A plate oil cooler stands on a machined pad of a motor housing. This part carries the stack of trays and joins it to the pad.

- Datum: a point on the pad, with x along the motor shaft and y across; all in mm.
- Room on the pad: 156 x 90, centred at (4, 0); M5 threads at (62, 6), (-62, -12) and (-62, 34).
- Oil ports of 11 at (-37, 22) and (37, 3). The pad holds a 13 x 2 O-ring round each, in a recess 17.5 wide and 1.5 deep.
- Lowest tray: aluminium clad with brazing filler, floor 106 x 72, centred on the datum, rim 108.6 x 74.6. Its two coolant openings, at (37, -21) and (-37, -6), must be shut from below.
- Screw heads are 11.8 across.
- Oil 3 bar, near 100 °C; coolant 2 bar.
- 150,000 a year.

The part is a flat plate: one face is brazed to the lowest tray, the other presses on the O-rings. The rings stand 0.5 mm out of their recesses, so the plate needs no grooves.

I choose 3003, which brazes well. It can be bare, because the tray brings the filler. At this volume the outline and both oil ports are blanked from 6 mm plate in one die; the three screw holes of 5.5 mm are drilled.

Of the tray's four ports, only the two for oil pass through. Under the coolant openings the plate stays solid, and so shuts them.

Ears 16 mm wide reach out to the screws. There the heads stand at least 62 - 5.9 - 54.3 = 1.8 mm clear of the tray's rim. Oil pressure adds little to their load: 0.3 N/mm² on a ring of 17 mm lifts with 68 N at each port.

The part in FreeCAD (millimetres):

```python
"""Cooler base."""

import FreeCAD as App
import Part
from FreeCAD import Vector

CLEARANCE_HOLE = {3: 3.4, 4: 4.5, 5: 5.5, 6: 6.6, 8: 9, 10: 11, 12: 13.5}
COOLER_LENGTH, COOLER_WIDTH, COOLER_CORNER = 106, 72, 12
COOLER_BASE = 6
COOLER_PORT_D = 11
OIL_PORTS = [(-37, 22), (37, 3)]  # in and out
COOLER_SCREWS = [(62, 6), (-62, -12), (-62, 34)]
NOOK = 4


def belt(centres, radius):
    """The face inside a belt that runs anticlockwise round circles of one radius."""
    points = [Vector(x, y, 0) for x, y in centres]
    following = points[1:] + points[:1]
    ways = [(b - a).normalize() for a, b in zip(points, following)]
    edges = []
    for a, b, way, turned in zip(points, following, ways, ways[1:] + ways[:1]):
        out = Vector(way.y, -way.x, 0) * radius
        turned_out = Vector(turned.y, -turned.x, 0) * radius
        middle = (way - turned).normalize() * radius
        edges.append(Part.LineSegment(a + out, b + out).toShape())
        edges.append(Part.Arc(b + out, b + middle, b + turned_out).toShape())
    return Part.Face(Part.Wire(edges))


def oblong(length, width, radius, at, grow=0):
    x, y = length / 2 - radius, width / 2 - radius
    corners = [(at[0] + i * x, at[1] + j * y) for i, j in ((-1, -1), (1, -1), (1, 1), (-1, 1))]
    return belt(corners, radius + grow)


def strip(start, end, width, grow=0):
    return belt([start, end], width / 2 + grow)


def holes(places, diameter, depth):
    return [Part.makeCylinder(diameter / 2, depth + 2, Vector(x, y, -1)) for x, y in places]


def make_cooler_base():
    # The faces are merged oversize and then shrunk, which rounds the nooks between them.
    plate = oblong(COOLER_LENGTH + 3, COOLER_WIDTH + 7, COOLER_CORNER, (0, 4), NOOK)
    ears = [strip(screw, (0.7 * screw[0], 0.8 * screw[1]), 16, NOOK) for screw in COOLER_SCREWS]
    merged = plate.multiFuse(ears).removeSplitter().Faces[0]
    face = merged.makeOffset2D(-NOOK).Faces[0]
    base = face.extrude(Vector(0, 0, COOLER_BASE))
    return base.cut(
        holes(COOLER_SCREWS, CLEARANCE_HOLE[5], COOLER_BASE) + holes(OIL_PORTS, COOLER_PORT_D, COOLER_BASE)
    )


result = make_cooler_base()
Part.show(result)
```
